One side of our robot's shoulder carries the cable harness, with 230 V motor leads in it, and needs a removable cover. 200 a year.

Datum: the base axis at floor level, x rearward, y toward this side, millimetres. The casting's flat side face is at y 58. A foam gasket 1 thick when squeezed lies on it. Below, the casting has a ledge at z 193.

The cover should carry on the casting's skin. That skin narrows from nearly a circle of radius 91 at the ledge to a round head of radius 70 about x −15, z 375. Harness and clip stand up to 23 off the side face. The cover may stand out to y 98.

Four M3 threads are at (x, z) −60, 205; 63, 205; −73, 357; and 44.5, 382. Technicians will take it off often, and the foam must be squeezed the same each time.

A domed shell with screw bosses inside suits injection moulding, and ABS V0 is the flame-retardant choice next to 230 V leads. The wall is 3 mm, or 1 mm round the screws' counterbores. The shell is open toward the casting, with draft so that it leaves a two-plate mould.

The dome follows the shoulder's skin out to about 91 mm from the middle, which clears the harness at 81. Its lower wall stops 0.5 mm above the ledge, for a narrow seam. Inside, that wall meets the dome in a 1.5 mm radius.

Each screw has a 4 mm shoulder that bottoms on the casting: 3 mm of plastic plus 1 mm of gasket. That sets the squeeze however hard someone tightens it. The holes are 4.5 mm, leaving 0.5 for moulding scatter over a long part. Where a 6 mm counterbore meets the sloping flank it opens sideways from 1 mm above its seat, so no feather edge is left.

The part in FreeCAD (millimetres):

```python
"""Far shoulder cover."""

import math

import FreeCAD as App
import Part
from FreeCAD import Vector

SHOULDER_X, SHOULDER_Z = -15, 375  # axis 2
AXIS2 = Vector(SHOULDER_X, 0, SHOULDER_Z)
FAR = App.Placement(Vector(), App.Rotation(Vector(1, 0, 0), -90))
COVER_WALL = 3
GASKET = 1
DRAFT = 1.5
MOULD_DRAFT = 1
CLEAR = {3: 3.4, 4: 4.5, 5: 5.5, 6: 6.6, 8: 8.4, 10: 11}
SIDE = 58  # the covers of shoulder and upper arm seat this far from the middle
LEDGE = 193
SHOULDER_ROWS = [(-92, 173, 92, 173, 92, 2), (-89, 202, 91, 206, 91, 2.05), (-79, 229, 89, 241, 91, 2.25), (-70, 256, 85, 276, 90, 2.6),
                 (-66, 281, 77, 310, 89, 3), (-66, 305, 66, 343, 89, 3.6), (-72, 326, 56, 376, 89, 4.1)]
HEAD_R, HEAD_TILT, HEAD_W, HEAD_N = 70, 25, 89, 4.5
SHOULDER_SCREWS = [(-60, 205), (63, 205), (-73, 357), (44.5, 382)]


def polar(r, angle):
    return r * math.cos(math.radians(angle)), r * math.sin(math.radians(angle))


def on_side(side, points, level):
    """Places on a side face, from points given as x and z."""
    up = App.Placement(Vector(0, 0, level), App.Rotation())
    return [App.Placement(Vector(x, 0, z), App.Rotation()) * side * up for x, z in points]


def shoulder_cover_holes(side):
    return on_side(side, SHOULDER_SCREWS, SIDE)


def polygon(points):
    """The flat face with these corners."""
    return Part.Face(Part.makePolygon(points + points[:1]))


def turned(profile):
    """The solid that a list of (radius, z) sweeps about z."""
    face = polygon([Vector(r, 0, z) for r, z in profile])
    return face.revolve(Vector(0, 0, 0), Vector(0, 0, 1), 360)


def spline(points, start, end):
    """The cubic spline through the points, one unit of parameter apart, with these derivatives at its ends."""
    poles = [points[0], points[0] + start * (1 / 3), *points[1:-1], points[-1] - end * (1 / 3), points[-1]]
    last = len(poles) - 3
    # Each point is a weighted mean of three poles; the sweeps settle well below rounding error
    for _ in range(40):
        for i in range(2, last + 1):
            before, after = 3 if i == 2 else 2, 3 if i == last else 2
            rest = points[i - 1] * 12 - poles[i - 1] * before - poles[i + 1] * after
            poles[i] = rest * (1 / (12 - before - after))
    curve = Part.BSplineCurve()
    mults = [4] + [1] * (len(points) - 2) + [4]
    curve.buildFromPolesMultsKnots(poles, mults, [float(k) for k in range(len(points))], False, 3)
    return curve


def section(x0, z0, x1, z1, w, n):
    """A rounded outline on a chord, w to each side. n: 2 an ellipse, 4 full. Both halves lean in by the draft."""
    a, b = Vector(x0, 0, z0), Vector(x1, 0, z1)
    mid, half = (a + b) * 0.5, (b - a).Length / 2
    along = (b - a) * (0.5 / half)
    lean = w * math.tan(math.radians(DRAFT)) * min(2 * (n - 2), 1)
    turns = [k * math.pi / 400 for k in range(401)]
    rise = [math.sin(t) ** (2 / n) if 0 < k < 400 else 0 for k, t in enumerate(turns)]
    fine = [mid + along * ((half - lean * r) * math.copysign(abs(math.cos(t)) ** (2 / n), math.cos(t))) + Vector(0, w * r, 0)
            for t, r in zip(turns, rise)]
    run = [0.0]
    for p, q in zip(fine, fine[1:]):
        run.append(run[-1] + (q - p).Length)
    points = [fine[0]]
    for k in range(1, 12):
        s = run[-1] * k / 12
        i = sum(r <= s for r in run) - 1
        points.append(fine[i] + (fine[i + 1] - fine[i]) * ((s - run[i]) / (run[i + 1] - run[i])))
    points.append(fine[-1])
    speed = run[-1] / 12 / math.hypot(w, lean)
    start, end = ((Vector(0, way * w, 0) - along * lean) * speed for way in (1, -1))
    far = spline(points, start, end).toShape()
    return Part.Wire([far, far.mirror(Vector(0, 0, 0), Vector(0, 1, 0))])


def inside(row, wall):
    x0, z0, x1, z1, w, n = row
    t = wall / math.hypot(x1 - x0, z1 - z0)
    return x0 + (x1 - x0) * t, z0 + (z1 - z0) * t, x1 - (x1 - x0) * t, z1 - (z1 - z0) * t, w - wall, n


def flow(rows):
    return Part.makeLoft([section(*row) for row in rows], True, False, False, 8)


def shoulder_skin(wall=0.0):
    dx, dz = polar(HEAD_R, HEAD_TILT)
    rows = [inside(row, wall) for row in (*SHOULDER_ROWS, (SHOULDER_X - dx, SHOULDER_Z - dz, SHOULDER_X + dx, SHOULDER_Z + dz, HEAD_W, HEAD_N))]
    front_half = Part.makeBox(100, 200, 200, Vector(-100, -100, -100))
    front_half.Placement = App.Placement(AXIS2, App.Rotation(Vector(0, 1, 0), -HEAD_TILT))
    front = Part.Face(section(*rows[-1])).common(front_half).Faces[0]
    return flow(rows).fuse(front.revolve(AXIS2, Vector(0, 1, 0), 180))


COVER_GRIP = 3
BOSS_D = 8
SINK_D = 6
COVER_HOLE = CLEAR[4]
SHOULDER_LIP = 1


def moulded(outer, inner, holes, lip):
    """A cover as its mould forms it: the outside with a counterbored hole for each screw, and the room inside round their bosses.
    Above the lip, a counterbore in a steep flank runs out sideways, so that it leaves no feather edge."""
    slope, floor, tall = math.tan(math.radians(MOULD_DRAFT)), GASKET + COVER_GRIP, 35
    seat, opening, top = ((SINK_D / 2 + 0.6 * slope * z, floor + z) for z in (0, lip, tall))
    sink = turned([(0, 0), (COVER_HOLE / 2, 0), (COVER_HOLE / 2, floor), seat, top, (0, floor + tall)])
    boss = turned([(0, 0), (BOSS_D / 2, 0), (BOSS_D / 2 + 2 * slope * tall, tall), (0, tall)])
    mouth = polygon([Vector(0, side * r, z) for side in (1, -1) for r, z in (opening, top)[::side]])
    sink = sink.fuse(mouth.extrude(Vector(BOSS_D, 0, 0))).removeSplitter()
    sinks = []
    for hole in holes:
        turn = App.Placement(Vector(), App.Rotation(Vector(0, 0, 1), 180 if hole.Base.x < 0 else 0))
        sinks.append(sink.transformed((hole * turn).toMatrix()))
    return outer.cut(sinks), inner.cut([boss.transformed(hole.toMatrix()) for hole in holes])


def over_ledge(wall):
    """What lies outside the shoulder's seat and above its ledge, with draft."""
    y, z = SIDE + GASKET, LEDGE + 0.5 + wall
    side = [(y, z), (y + 50, z + 50 * math.tan(math.radians(MOULD_DRAFT))), (y + 50, 500), (y, 500)]
    return polygon([Vector(-200, *corner) for corner in side]).extrude(Vector(400, 0, 0))


def shoulder_cover_forms():
    outer, inner = (shoulder_skin(wall).common(over_ledge(wall)) for wall in (0, COVER_WALL))
    bottom = min(inner.Faces, key=lambda f: f.CenterOfMass.z)
    corner = [e for e in bottom.Edges if e.CenterOfMass.y > SIDE + GASKET + 1]  # between the lower wall and the dome
    return moulded(outer, inner.makeFillet(COVER_WALL / 2, corner), shoulder_cover_holes(FAR), SHOULDER_LIP)


def make_far_shoulder_cover():
    outside, room = shoulder_cover_forms()
    return outside.cut(room).removeSplitter()


result = make_far_shoulder_cover()
Part.show(result)
```
